Please design the panel that closes the outer side of a toy robot's dummy track and shows two big false wheels. Positions are (along, up) from lamp centre and floor, rear positive; depths run inward from the panel's face.

- Opening in the track: a belt round circles of radius 27.8 at (−40, 33) and 33.3 at (31, 38.5). A shelf overhead sits 64.3 up.
- Track posts have 5.6 mm sockets, floors 12.5 deep, at (−54, 33), (24.5, 15.5) and (51, 26); 2.6 × 8 screws come through them, reaching 6 deep.
- False wheels: discs of radius 21 and 26.5 on the circle centres, backs 3.4 deep. Each has three 2.2 mm studs at 30, 150 and 270°, on radius 12.2 front and 15.4 rear, headed over 4.9 deep. Each wheel must stand a 90 N pull.
- Real wheels: 3 mm pins at (−36, 10) and (40, 10) end 2.8 deep. The front hub ends 11.7 deep. A 4.6 mm spring at the rear needs a seat 6.4 deep and pushes with 8 N.

We build 100,000 a year.

Everything on this panel points in or out, so a two-part injection tool in ABS does it without slides. The plate is 1.5 mm thick and stands 0.15 mm inside the track's opening. Its top is cut off 62 mm up, clear of the shelf.

The false wheels sit in dishes sunk 3.4 mm. The dish floors are 1.5 mm thick, which puts their backs at 4.9 mm, where the studs are headed. The 90 N pull then bears on solid floor round three 2.4 mm holes.

Three 5.4 mm bosses reach back into the track's sockets and give the screws 6.5 mm of thread. Two of them stand near the rear wheel and take the spring's thrust. Two more bosses close in the wheel pins: the front one stops 0.3 mm short of the hub so that the wheel runs free, and the rear one is shorter and seats the spring. Three shallow slots and two flush rivet heads in ring grooves are decoration.

CAD program (build123d, mm):

```python
"""Left side panel, drawn lying: x runs to the rear from the lamp's centre, y up from the floor and z outward. Its face is at z = 0, so depths are negative."""

from math import acos, atan2, cos, degrees, dist, radians, sin, tan
from build123d import *

wall = 1.5
draft = 0.6
seam = 0.15
big_pilot = 2.1
big_boss = 5.4
skirt_slope = 4.2
stud_d = 2.2
hub_centres, track_bottom = ((-40, 33), (31, 38.5)), 3.9
track_radii = [z - track_bottom for _, z in hub_centres]
track_x = 34
track_half = 20
track_edge = 1.3
panel_screws, post_h = [(-54, 33), (24.5, 15.5), (51, 26)], 7.5  # the rear two take the drag spring's thrust
wheel_d, wheel_w, wheel_x, wheel_ys, wheel_play = 20, 7, 39, (-36, 40), 0.3
wheel_hub_w = 6.6
drag_fitted = 5.3
drag_x = wheel_x + wheel_hub_w / 2
axle_l = 20
axle_x = 31.2
axle_boss = 6
axle_bore = 3.15
axle_play = 0.3
side_x = track_x + track_half
side_top = 62
dish_radii = (25.3, 31)
ring_radii = (21, 26.5)
dish_floor, dish_back = -3.4, -4.9
stud_circle = 0.58
vent_at, vent_size, vent_pitch, vent_depth = (-6, 31.8), (10.5, 2.2), 3.7, 0.7
rivet_ys, rivet_z, rivet_d = (-14.2, 6), 12.6, 3.9


def lean(height, angle=draft):
    return height * tan(radians(angle))


def polar(r, angle, centre=(0, 0)):
    return (centre[0] + r * cos(radians(angle)), centre[1] + r * sin(radians(angle)))


def outline(*corners, plane=Plane.XZ):
    """A closed sketch through corners; a third number rounds that corner."""
    points = [c[:2] for c in corners]
    if sum(a[0] * b[1] - a[1] * b[0] for a, b in zip(points, points[1:] + points[:1])) < 0:
        points.reverse()
    with BuildSketch(plane) as sketch:
        Polygon(*points, align=None)
        for u, v, radius in (c for c in corners if len(c) > 2):
            fillet(sketch.vertices().sort_by_distance((u, v, 0))[0], radius)
    return sketch.sketch


def pin(d, tip, root, angle=draft):
    """A drafted boss or core pin along z, d across at its tip."""
    plane = Plane((0, 0, tip), x_dir=(1, 0, 0), z_dir=(0, 0, root - tip))
    return Solid.make_cone(d / 2, d / 2 + lean(abs(root - tip), angle), abs(root - tip), plane)


def rod(d, start, end):
    return Solid.make_cylinder(d / 2, abs(end - start), Plane.XY.offset(min(start, end)))


def pilot(d, floor, mouth):
    """A drafted blind hole along z, d across half way down, with a lead-in at its mouth."""
    way = 1 if mouth > floor else -1
    return pin(d - lean(abs(mouth - floor)), floor, mouth) + pin(d, mouth - 0.3 * way, mouth + 0.1 * way, 40)


def belt(centres, radii, grow, plane):
    """The outline of a belt round two wheels."""
    (a, b), (ra, rb) = centres, (r + grow for r in radii)
    slope, spread = degrees(atan2(b[1] - a[1], b[0] - a[0])), degrees(acos((ra - rb) / dist(a, b)))
    with BuildSketch(plane) as sketch:
        with BuildLine():
            front = ThreePointArc(*(polar(ra, slope + turn, a) for turn in (spread, 180, -spread)))
            rear = ThreePointArc(*(polar(rb, slope + turn, b) for turn in (-spread, 0, spread)))
            Line(front @ 1, rear @ 0)
            Line(rear @ 1, front @ 0)
        make_face()
    return sketch.sketch


def axle_seats():
    """Where the track and the side panel end beside each real wheel, counted outward from the lamp's middle: the front wheel runs free, the rear one is pressed against the track by its spring."""
    return [(y, wheel_x - wheel_w / 2, drag_x + room) for y, room in zip(wheel_ys, (wheel_play, drag_fitted))]


def side_recesses():
    """Wheel dishes, vent slots and rivet rings in the side panel's face."""
    with BuildPart() as recesses:
        for centre, outer, inner in zip(hub_centres, dish_radii, ring_radii):
            with BuildPart(mode=Mode.PRIVATE) as dish:
                with BuildSketch(Plane.XZ):
                    with BuildLine():
                        tyre = ThreePointArc((outer - 0.4, -0.7), (outer - 1.8, -0.2), (inner + 0.15, -1.1))
                        Polyline(tyre @ 1, (inner + 0.1, dish_floor), (0, dish_floor), (0, 1), (outer + 0.2, 1), (outer - 0.1, -0.7), tyre @ 0)
                    make_face()
                revolve(axis=Axis.Z)
            add(Pos(*centre) * dish.part)
        with BuildSketch(Plane.XY.offset(-vent_depth)):
            with Locations(vent_at), GridLocations(0, vent_pitch, 1, 3):
                SlotOverall(*vent_size, rotation=skirt_slope)
        extrude(amount=vent_depth + 1)
        with Locations(*((y, rivet_z) for y in rivet_ys)):
            add(rod(rivet_d, -0.5, 1))
    return recesses.part


def stud_places(end):
    return [polar(stud_circle * ring_radii[end], angle) for angle in (30, 150, 270)]


with BuildPart() as panel:
    extrude(belt(hub_centres, track_radii, -track_edge - seam, Plane.XY), amount=-wall, taper=1)
    for centre, outer, inner in zip(hub_centres, dish_radii, ring_radii):
        back = outline((0, dish_back), (inner + 1.5, dish_back, 0.8), (inner + 1.6, -2.8), (outer + 1, -2.1), (outer + 1.3, -1), (0, -1))
        add(Pos(*centre) * Solid.revolve(back.face(), 360, Axis.Z))
    with Locations(*panel_screws):
        add(pin(big_boss, post_h - track_half, dish_back))
        add(pilot(big_pilot, dish_back + 0.4, post_h - track_half), mode=Mode.SUBTRACT)
    for y, _, outer in axle_seats():
        with Locations((y, wheel_d / 2)):
            add(pin(axle_boss, outer - side_x, -wall / 2))
            add(pilot(axle_bore, axle_x + axle_l + axle_play - side_x, outer - side_x), mode=Mode.SUBTRACT)
    add(side_recesses(), mode=Mode.SUBTRACT)
    with Locations(*((y, rivet_z) for y in rivet_ys)):
        add(Solid.revolve(outline((0, -0.6), (rivet_d / 2 - 0.35, -0.6), (rivet_d / 2 - 0.45, 0, 0.45), (0, 0)).face(), 360, Axis.Z))
    for end, centre in enumerate(hub_centres):
        with Locations(centre), Locations(*stud_places(end)):
            add(rod(stud_d + 0.2, dish_back - 1, 0), mode=Mode.SUBTRACT)
    split(bisect_by=Plane((0, side_top, 0), z_dir=(0, 1, -lean(1, 1))), keep=Keep.BOTTOM)

result = panel.part
```
